This wall of a spray etcher parts bath, chamber and gear gallery from the dry pump bay. Measured back and up from its lower front corner, it stands on a leak pan and meets a rear wall at 610 mm, a roof flush at 730 up and a gallery floor at 378 up, under which pipes cross behind 432; 300 mm boards leave at 530 up, centred at 230 back; an 18 mm coupling turns at 472 back, 483 up, behind a dry-side seal plate with a 23 x 3 mm O-ring and two M5 screws 42 mm apart; an M16 electrode enters the bath at 400 back, 100 up; and a recess in the front 95 mm sends out cables at 80/70 and 45/264 back/up, and any leak along the pan. Ferric chloride, 1.38 kg/L at up to 50 °C, stands 178 mm deep against it; 30 a year.

The bath sets the thickness. As a cantilever from the tank's floor, the wall bears 1.38e-6 x 9.81 x 178³ / 6 = 12.7 N mm per mm, so 10 mm PVC sheet sees 6 x 12.7 / 10² = 0.76 MPa. I allow welded PVC 1.6 MPa for lasting load at 50 °C; a 6 mm sheet would see 2.1.

It is routed in one piece, 610 x 730 mm, with the lower rear corner cut away for the pipes.

The exit slot is 370 x 26 mm. It leaves 35 mm beside a 300 mm board and reaches 11 mm below its path, for a board that tips as it leaves the rollers.

The coupling has a 21 mm hole, 1.5 mm clear all round. On the dry face, a seat 2.4 mm deep squeezes the O-ring by a fifth.

Two 26 mm holes pass the cables, and a notch in the foot, 40 x 25 mm, drains the recess.

The model, in CadQuery:

```python
"""Middle wall. x runs back and y up, from the machine's origin: the wall's lower front corner is at (15, 120). Its dry face is z = 10."""

import math
import cadquery as cq


def grid(us, vs):
    return [(u, v) for u in us for v in vs]


def about(middle, half):
    return middle - half, middle + half


def pitch_radius(teeth):
    return teeth["module"] * teeth["count"] / math.cos(math.radians(teeth["helix"])) / 2


T = 10
ROUT_R = 3.5  # inside corners, for a cutter of 6
PLINTH_H = 120
LEDGE = 5
WEEP_W = 40
WEEP_H = 25
RECESS_WEEP_Y = 50
FRONT = LEDGE
REAR = 635
IN_FRONT = FRONT + T
IN_REAR = REAR - T
INNER = 437
GALLERY = INNER + T
OVERHANG = 498
ROOF = 850
LANE, PASS = 245, 650  # the board's middle and underside
EXIT_SLOT = (*about(LANE, 185), PASS - 11, PASS + 15)
ROLLER_D = 30
LOWER_Z = PASS - ROLLER_D / 2
ROLLER_TEETH = dict(count=9, module=2.5, helix=45)  # a helix over 0 is right-handed
LINE_Y, LINE_Z = 487, LOWER_Z - 2 * pitch_radius(ROLLER_TEETH)
SEAL_SCREWS = grid(about(LINE_Y, 21), [LINE_Z])
COUPLING_HOLE_D = 21
PLATE_RING_SEAT_D = 29.5
RING_SEAT_H = 2.4
ELECTRODE_AT = (415, 220)
RECESS_HOLES = [(95, 190), (60, 384)]
RECESS_HOLE_D = 26


def window(u0, u1, v0, v1, r=ROUT_R):
    """The piece to cut out for a window with rounded corners."""
    return (
        cq.Workplane("XY")
        .box(u1 - u0, v1 - v0, T, centered=False)
        .edges("|Z")
        .fillet(r)
        .translate((u0, v0, 0))
    )


result = (
    cq.Workplane("XY")
    .polyline([
        (IN_FRONT, PLINTH_H),
        (GALLERY, PLINTH_H),
        (GALLERY, OVERHANG),
        (IN_REAR, OVERHANG),
        (IN_REAR, ROOF),
        (IN_FRONT, ROOF),
    ])
    .close()
    .extrude(T)
    .edges(cq.selectors.NearestToPointSelector((GALLERY, OVERHANG, T / 2)))
    .fillet(ROUT_R)
    .cut(window(*EXIT_SLOT))
    .cut(window(*about(RECESS_WEEP_Y, WEEP_W / 2), 0, PLINTH_H + WEEP_H))
)

result = (
    result.faces(">Z").workplane(origin=(0, 0, 0))
    .pushPoints([(LINE_Y, LINE_Z)])
    .cboreHole(COUPLING_HOLE_D, PLATE_RING_SEAT_D, RING_SEAT_H)  # for the O-ring under the seal plate
    .pushPoints(SEAL_SCREWS).hole(5)
    .pushPoints(RECESS_HOLES).hole(RECESS_HOLE_D)  # heater and sensor cables
    .pushPoints([ELECTRODE_AT]).hole(16)
)
```
